The exchangeable block of our tube shaker needs an upper face that users can wipe, through which 24 tubes drop into a hot aluminium core. Quantity: 2,000 a year. Origin: centre of the core's top face, y to the rear.

- Tubes: 6 × 4 at 18 mm pitch, 10.8 mm across. They seat in the core, and their 13 mm rims then hang 9.2 mm up and must stay free.
- A foam gasket, 1 mm thick with 11.6 mm holes and adhesive on both faces, lies on the core. It must be squeezed to 0.7 mm round every well, so that spills can't get between core and shroud.
- The part rests on the shroud, 1 mm up. The shroud is 141.8 mm wide there and starts 54.4 mm in front. Its rear edge runs from 58 mm behind the centre at the sides to 62 mm beside a notch, which is about 63 mm wide at its mouth and 40 mm at its floor, and comes to 45 mm from the centre. Over the core the shroud is open, 113 × 77 mm.
- Four M3 screws rise from below at (±62.5, ±18) and end 4 mm up.

The core reaches 105 °C. Cleaning is with mild soap or 70% ethanol.

With 24 openings and a hot core just below, this is a moulding in PBT-GF30, which keeps its shape at 105 °C and conducts little heat to the user's side.

The part is a shallow cap, 6 mm high, that follows the shroud's outline and notch. Its top lies 7 mm above the core, 2.2 mm below the tubes' rims, so each tube rests on its metal seat and not on plastic.

A sleeve of 15 mm hangs round every opening and ends 0.7 mm above the core. It squeezes the 1 mm gasket by 30% in a ring round the well. Separate sleeves under a 1.8 mm roof keep the walls even, where a solid slab would sink and warp.

The openings are 11.4 mm at the bottom and widen slightly upwards, so tubes pass freely; a 0.5 mm chamfer leads them in. Four 8 mm bosses take M3 inserts for the screws from below, so no screw breaks the wiped face.

With these screws alone, 125 mm apart, the cap would miss the 0.7 mm in the middle. At about 50 kPa the foam under 24 rings of 71 mm² pushes up with 85 N. With some 300 mm⁴ and 9,000 MPa, the cap would bow 0.8 mm under that load; it would settle about 0.2 mm up, where the foam is squeezed by only some 10% and the seal leans on its adhesive. So four more M3 screws come from below, through the core at (±18, ±18), midway between the wells. Their 8 mm bosses take the same inserts and stand on the core, through 9 mm holes in the gasket. The longest span is then 44.5 mm, and the bow stays under 0.05 mm.

This asks two things of the neighbours' designers: in the core, four 3.4 mm holes at (±18, ±18), countersunk underneath, for screws that end 4 mm up like the others; in the gasket, the four 9 mm holes.

The part in FreeCAD (millimetres):

```python
"""Block top. x and y are as in the brief; z = 0 lies 165 mm below the core's top face."""

import math
import FreeCAD as App
import Part
from FreeCAD import Vector


def four(x, y, about=(0, 0)):
    return [(about[0] + i * x, about[1] + j * y) for j in (-1, 1) for i in (-1, 1)]


THIN = 2
BLOCK_W, BLOCK_FRONT, BLOCK_REAR, BLOCK_R = 140, -53.5, 57, 11
NOTCH_MOUTH, NOTCH_FLOOR = (32, 61), (20, 44)
SHROUD_Z = 166
TOP_Z = 172
TOP_OUT = 0.5
PITCH, WELL_COLUMNS, WELL_ROWS = 18, 6, 4
WELLS = [((i - (WELL_COLUMNS - 1) / 2) * PITCH, (j - (WELL_ROWS - 1) / 2) * PITCH) for j in range(WELL_ROWS) for i in range(WELL_COLUMNS)]
CORE_Z = 165
BLOCK_SCREWS = four(62.5, 18)
CORE_SCREWS = four(PITCH, PITCH)  # midway between the wells; their bosses stand on the core and hold the gasket's gap
GASKET_GAP = 0.7
WELL_MOUTH = 11.4


def frustum(low, high):
    return Part.makeLoft([low, high], True, True)


def rod(d, at, start, end):
    return Part.makeCylinder(d / 2, abs(end - start), Vector(*at, min(start, end)))


def peg(d, at, root, tip, draft=1):
    """An upright round boss, or a core pin, d across at its tip."""
    wide = d / 2 + abs(tip - root) * math.tan(math.radians(draft))
    return Part.makeCone(wide, d / 2, abs(tip - root), Vector(*at, root), Vector(0, 0, tip - root))


def block_plan(grow, z):
    """The block's top seen from above, with the notch at the rear, grown all round."""
    half = [(BLOCK_W / 2, BLOCK_FRONT, BLOCK_R), (BLOCK_W / 2, BLOCK_REAR, BLOCK_R), (*NOTCH_MOUTH, 5), (*NOTCH_FLOOR, 9)]
    corners = half + [(-x, y, r) for x, y, r in half[::-1]]
    points = [Vector(x, y, z) for x, y, r in corners]
    arcs = []
    for i, p in enumerate(points):
        r = corners[i][2]
        u = (points[i - 1] - p).normalize()
        v = (points[(i + 1) % len(points)] - p).normalize()
        turn = v.cross(u).z  # positive at an outward corner
        to_centre = (u + v) * (r / abs(turn))
        centre = p + to_centre
        radius = r + math.copysign(grow, grow * turn)
        reach = u.dot(to_centre)
        start = centre + (p + u * reach - centre) * (radius / r)
        end = centre + (p + v * reach - centre) * (radius / r)
        middle = centre - (u + v).normalize() * radius
        arcs.append((start, middle, end))
    edges = []
    for i, (start, middle, end) in enumerate(arcs):
        edges.append(Part.Arc(start, middle, end).toShape())
        edges.append(Part.LineSegment(end, arcs[(i + 1) % len(arcs)][0]).toShape())
    return Part.Wire(edges)


def block_band(grow_low, low, grow_high, high):
    return frustum(block_plan(grow_low, low), block_plan(grow_high, high))


def top_openings():
    return [peg(WELL_MOUTH, p, TOP_Z + 0.5, CORE_Z - 0.5, 0.8) for p in WELLS]


def top_edges(shape):
    return [e for e in shape.Edges if abs(e.CenterOfMass.z - TOP_Z) < 1e-4]


top = block_band(TOP_OUT, SHROUD_Z, 0, TOP_Z)
top = top.makeFillet(1, top_edges(top))
top = top.cut(block_band(TOP_OUT - THIN, SHROUD_Z, 0.2 - THIN, TOP_Z - 1.8))
top = top.multiFuse([peg(15, p, TOP_Z - 1, CORE_Z + GASKET_GAP) for p in WELLS] + [peg(8, p, TOP_Z - 1, SHROUD_Z) for p in BLOCK_SCREWS]
                    + [peg(8, p, TOP_Z - 1, CORE_Z) for p in CORE_SCREWS])
top = top.cut([rod(4, p, CORE_Z, TOP_Z - 1.6) for p in BLOCK_SCREWS + CORE_SCREWS] + top_openings())
top = top.makeChamfer(0.5, [e for e in top_edges(top) if e.isClosed()])

result = top
Part.show(result)
```
